A robotic hand has a soft silicone palm skin, 1.2 mm thick, which is moulded and heat-cured directly onto a stiff backing. Design that backing; 2,000 are needed a year.

Heights z are from the arm's face, x runs from the hand's axis toward its back, and y across from the thumb's side.

- The skin's outer face lies at x = -22 at z 63 and -11 at z 113, and the skin ends at about z 116 in the middle. The palm is 72 mm wide at z 40 and 83 mm at z 80.
- A metal frame has its flat front at x = -5.5. Tapping screws 2.2 × 8 come through its 3.5 mm thickness at (y, z) = (0, 106), (0, 80) and (4, 28).
- The back shell meets the palm at x = 2.5; below z 44 the seam bends toward the palm and crosses it at z 22. The shell's inner sides lie 1.5 mm inside the palm's outline. The side seams must stay aligned.
- The thumb passes an opening 32 wide and 34 high, centred at (-17.5, 45.6).
- A screwdriver about 4 mm thick must reach screws at y = ±19, z = 110.
- Gripped objects press with about 40 N.

The backing must follow a curved palm, stay stiff and survive the curing of the skin. I injection-mould it in PA6-GF30, which bears that heat; 2,000 a year justify a tool for a form with this much curvature.

The wall is 1.4 mm and follows the skin's inner face. Three bosses, 4.6 mm at their ends, reach back to the frame's front face at x = -5.5, so the screws pull them against solid metal and don't bend the wall. Each 8 mm screw has 4.5 mm left for its tapered pilot hole after passing the frame.

Along each side a lip runs from z 71 to 99 and reaches 2 mm past the seam, inside the back shell. It is about 1 mm thick, and keeps the two covers in line without side screws. Its play is at most 0.5 mm, at the seam. Behind that the shell curves inward and leaves 0.37 mm at the lip's end, and 0.25 mm at the top on the little finger's side. These narrower places keep the side seams in line to within 0.4 mm. With 0.3 mm at the seam, only 0.17 and 0.05 mm would be left there, and a moulding this wide varies by more. The thumb's opening and the two driver holes go straight through the wall. The outer edges narrow toward the palm by 1.5°, so the mould's palm half draws off that way. The bosses and holes are drafted to come off its back half.

CAD program (build123d, mm):

```python
"""Palm carrier."""

import cmath
import math
from functools import cache
from build123d import *

PX = (1, 0, 0)
NX = (-1, 0, 0)
SIDES = (1, -1)
DRAFT = 1.5
DISC_H = 5
COLLAR_R = 24.5
SPIGOT_TOP = 14
PALM_ROWS = [
    (DISC_H, -COLLAR_R, 0, 14.7, COLLAR_R, COLLAR_R, 19.6, 2, 0, 0),
    (9, -COLLAR_R, 0, 14.7, COLLAR_R, COLLAR_R, 19.6, 2, 0, 0),
    (13, -24.4, 0, 14.7, 24.2, COLLAR_R, 19.5, 2, 0, 0),
    (17, -24.1, 0, 14.5, 22.5, 24.9, 19.2, 2.05, 0, 0),
    (22, -23.3, 0, 14.1, 19.7, 26.3, 18.8, 2.2, 0, 0),
    (30, -22.2, 0, 14, 16.7, 30.6, 20.5, 2.6, 0.2, 0),
    (40, -21.8, 1.5, 14.7, 16.3, 36.2, 26.5, 3, 0.5, 0),
    (50, -22, 2.5, 15.6, 17.2, 39.8, 31, 3.3, 0.7, 0),
    (63, -22.2, 2.5, 16.6, 18.8, 41.3, 34, 3.5, 0.7, 0),
    (80, -18.8, 2.5, 16.1, 19.7, 41.5, 35.5, 3.9, 0.7, 0),
    (99, -14.2, 2.5, 15, 19.2, 40.8, 35.8, 4.6, 0.7, 0.5),
    (117, -10.9, 2.5, 12.9, 16.4, 39.6, 35.8, 5.5, 0.7, 1),
]
RIM_BAND, RIM_INSET, RIM_SLOPE = 3, 1.2, (0.15, -0.055)
SEAM_X, SEAM_Z = 2.5, 22.7
SEAM = [(SEAM_X, 140), (SEAM_X, 38, 40), (-2.4, SEAM_Z, 10), (-60, SEAM_Z - 1.2), (-60, 140)]
SHELL_WALL, SKIN_WALL, CARRIER_WALL, CARRIER_X = 1.5, 1.2, 1.4, SEAM_X - 0.5
LIP_SPAN, LIP_L, LIP_PLAY, LIP_T = (71, 99), 2, 0.5, 1.5  # the carrier's lips lap inside the back shell, which curves inward and takes up to half of the play
FINGER_PITCH = 19
FRAME_X = -5.5
SHELL_SCREW_Z = 110
CARRIER_SCREWS = [(0, 106), (0, 80), (4, 28)]
THROAT, THROAT_FULL, THROAT_FLARE = (-17.5, 45.6, 16, 16.9), 2.7, 0.18  # y, z, half width and half height; it widens upward


def unit(way):
    return way / abs(way)


def xy(point):
    return point.real, point.imag


def slope(degrees):
    return math.tan(math.radians(degrees))


def outline(points):
    """A face through corners (x, y) or (x, y, radius)."""
    corners = []
    for before, here, after in zip([points[-1], *points[:-1]], points, [*points[1:], points[0]]):
        p, r = complex(*here[:2]), here[2] if len(here) > 2 else 0
        u, v = unit(complex(*before[:2]) - p), unit(complex(*after[:2]) - p)
        half = abs(cmath.phase(v / u)) / 2
        corners.append([p + u * r / math.tan(half), p + unit(u + v) * r * (1 / math.sin(half) - 1), p + v * r / math.tan(half)] if r else [p])
    edges = []
    for here, after in zip(corners, [*corners[1:], corners[0]]):
        if len(here) == 3:
            edges.append(Edge.make_three_point_arc(*map(xy, here)))
        edges.append(Edge.make_line(xy(here[-1]), xy(after[0])))
    face = Face(Wire(edges))
    return face if face.normal_at().Z > 0 else -face


def oblong(x0, x1, y0, y1, r=0):
    return [(x0, y0, r), (x1, y0, r), (x1, y1, r), (x0, y1, r)]


def mirrored(half):
    """The corners of a symmetric outline, from those of its right half."""
    return [*half, *[(-p[0], *p[1:]) for p in reversed(half)]]


def across(points, y0=-15, y1=15):
    """An outline in x and z, extruded along y."""
    return Solid.extrude(Plane.XZ.offset(-y0) * outline(points), (0, y1 - y0, 0))


def peg(d, at, way, length):
    """A drafted boss whose free end, d across, lies at the point."""
    return Solid.make_cone(d / 2, d / 2 + length * slope(DRAFT), length, Plane(at, z_dir=way))


def oval(t, full):
    """A point on a superellipse of unit size."""
    c, s = math.cos(t), math.sin(t)
    k = (abs(c) ** full + abs(s) ** full) ** (-1 / full)
    return c * k, s * k


def facet_arc(a, b, c, facet):
    """The arc through three points, flattened toward its chord."""
    return Edge.make_spline([a, b + ((a + c) / 2 - b) * facet, c], parameters=[0, 1, 2])


def row_at(rows, x):
    """The row at x, on curves that pass through the given rows and never overshoot them."""
    rates = [[(q - p) / (b[0] - a[0]) for p, q in zip(a, b)] for a, b in zip(rows, rows[1:])]
    slopes = [rates[0], *([2 * p * q / (p + q) if p * q > 0 else 0 for p, q in zip(a, b)] for a, b in zip(rates, rates[1:])), rates[-1]]
    k = next(k for k in range(len(rates)) if x <= rows[k + 1][0])
    h = rows[k + 1][0] - rows[k][0]
    t = (x - rows[k][0]) / h
    return tuple((1 - t) ** 2 * ((1 + 2 * t) * a + t * h * p) + t * t * ((3 - 2 * t) * b + (t - 1) * h * q) for a,
                 b, p, q in zip(rows[k], rows[k + 1], slopes[k], slopes[k + 1]))


def closer(rows, step):
    """The rows with more between them, as a loft through far rows bulges."""
    gaps = [(a[0], b[0] - a[0], math.ceil(max(abs(q - p) for p, q in zip(a, b)) / step)) for a, b in zip(rows, rows[1:])]
    return [*(row_at(rows, x + gap * k / count) for x, gap, count in gaps for k in range(count)), rows[-1]]


def rim_rise(x, y):
    """The rim rises toward the back and falls toward the little finger."""
    return RIM_SLOPE[0] * (x - SEAM_X) + RIM_SLOPE[1] * (y + 2 * FINGER_PITCH)


def palm_section(row, wall, open_front):
    z, front, widest, crease, back, half, crease_half, full, facet, lean = row
    side_wall = wall * (1 + max(0, 55 - z) / 38 if open_front else 1)  # thicker where the shell flares
    front, crease, back, half, crease_half = front + wall, crease - 0.9 * wall, back - wall, half - side_wall, crease_half - 0.6 * side_wall

    def point(x, y):
        return Vector(x, y, z + lean * rim_rise(x, y))

    sweep = math.acos(crease_half / half)
    flank = [(widest + (crease - widest) * math.sin(sweep * k) / math.sin(sweep), half * math.cos(sweep * k)) for k in (1, 0.75, 0.5, 0.25, 0)]
    if open_front:
        sides = [Edge.make_spline([point(x, side * y) for x, y in flank], parameters=list(range(5))) for side in SIDES]
        mouth = [point(widest, half), point(-40, half + 1), point(-40, -half - 1), point(widest, -half)]
        edges = [sides[0], *[Edge.make_line(a, b) for a, b in zip(mouth, mouth[1:])], sides[1]]
    else:
        quarter = flank + [(widest + (front - widest) * s, half * c) for c, s in (oval(math.radians(t), full) for t in (14, 27, 37, 45, 53, 63, 76))]
        way = [*quarter, (front, 0), *[(x, -y) for x, y in reversed(quarter)]]
        edges = [Edge.make_spline([point(*p) for p in way], parameters=list(range(len(way))))]
    span = 2 * math.atan2(back - crease, crease_half)
    radius = crease_half / math.sin(span)
    for three in ((-1, -0.7, -0.4), (-0.4, 0, 0.4), (0.4, 0.7, 1)):
        edges.append(facet_arc(*[point(back - radius * (1 - math.cos(span * k)), radius * math.sin(span * k)) for k in three], facet))
    return Wire(edges)


@cache
def palm_body(wall=0, open_front=False):
    """The palm's outer form, or what lies a wall inside it. Its bevelled top band runs past the rim."""
    rows = [row for row in closer(PALM_ROWS, 4) if row[0] > SPIGOT_TOP or not wall]
    sections = [palm_section(row, wall, open_front) for row in rows]
    top = palm_section((rows[-1][0] + 1.5 * RIM_BAND, *rows[-1][1:]), wall + 1.5 * RIM_INSET, open_front)
    return Solid.make_loft(sections).fuse(Solid.make_loft([sections[-1], top], True))


def palm_side():
    return across(SEAM, -60, 60)


def ring_points(place, half_h, half_w, full, flare=0):
    return [(place * Pos(0, half_w * c * (1 + flare * s), half_h * s)).position for c, s in (oval(math.radians(t + 10), full) for t in range(0, 360, 10))]


def closed(ring):
    return Wire([Edge.make_spline(ring, periodic=True, parameters=list(range(len(ring) + 1)))])


def throat_ring(x, more=0, turned=0):
    y, z, half_w, half_h = THROAT
    return ring_points(Pos(x, y, z) * Rot(0, 0, turned), half_h + more, half_w + more, THROAT_FULL, THROAT_FLARE)


def throat():
    return Solid.make_loft([closed(throat_ring(x, more)[::2]) for x, more in ((-26, -0.2), (-5, 0.4))], True)


def driver_holes():
    """The way to the two screws of the back shell"""
    return [Pos(-16, side * FINGER_PITCH, SHELL_SCREW_Z) * Rot(40, 0, 0) * peg(4.2, (0, 0, 0), PX, 10) for side in SIDES]


def carrier_outline():
    """The carrier seen from the palm. It backs the skin from the throat out to the seam"""
    rim = PALM_ROWS[-1][0] + RIM_BAND - 0.8
    edge = [(-50, SEAM_Z + 1), (50, SEAM_Z + 1), *[(y, rim - drop + rim_rise(-10, y)) for y, drop in mirrored([(50, 3), (34, 3), (29, 0)])]]
    return Solid.extrude_taper(-(Plane.YZ.offset(SEAM_X) * outline(edge)), (-28, 0, 0), DRAFT)


def behind_carrier():
    return [across(oblong(-30, 10, 10, 130), -55, 55).cut(Pos(CARRIER_X - SEAM_X, 0) * palm_side())]


def carrier_lips():
    """One along each side seam"""
    rows = [row_at(PALM_ROWS, z) for z in range(LIP_SPAN[0], LIP_SPAN[1] + 1, 7)]

    def strip(x, outer, inner, side):
        ways = [[(side * (row[5] - SHELL_WALL - depth), row[0]) for row in rows] for depth in (outer, inner)]
        return Wire.make_polygon([(x, *point) for point in (*ways[0], *reversed(ways[1]))])

    return [Solid.make_loft([strip(-8, LIP_PLAY - 0.1, LIP_T + 0.15, side), strip(SEAM_X + LIP_L, LIP_PLAY, LIP_T, side)], True) & palm_body(SKIN_WALL + 0.2) for side in SIDES]


def carrier_room():
    bosses = [peg(4.6, (FRAME_X, y, z), NX, 20) for y, z in CARRIER_SCREWS]
    pilots = [Solid.make_cone(0.88, 0.8, min(7, FRAME_X - row_at(PALM_ROWS, z)[1] - SKIN_WALL - 1), Plane((FRAME_X, y, z), z_dir=NX)) for y, z in CARRIER_SCREWS]
    return palm_body(SKIN_WALL + CARRIER_WALL).cut(*[boss.cut(pilot) for boss, pilot in zip(bosses, pilots)])


with BuildPart() as part:
    add(palm_body(SKIN_WALL))
    add(carrier_outline(), mode=Mode.INTERSECT)
    for room in (*behind_carrier(), carrier_room(), throat(), driver_holes()):
        add(room, mode=Mode.SUBTRACT)
    add(carrier_lips())

result = part.part
```
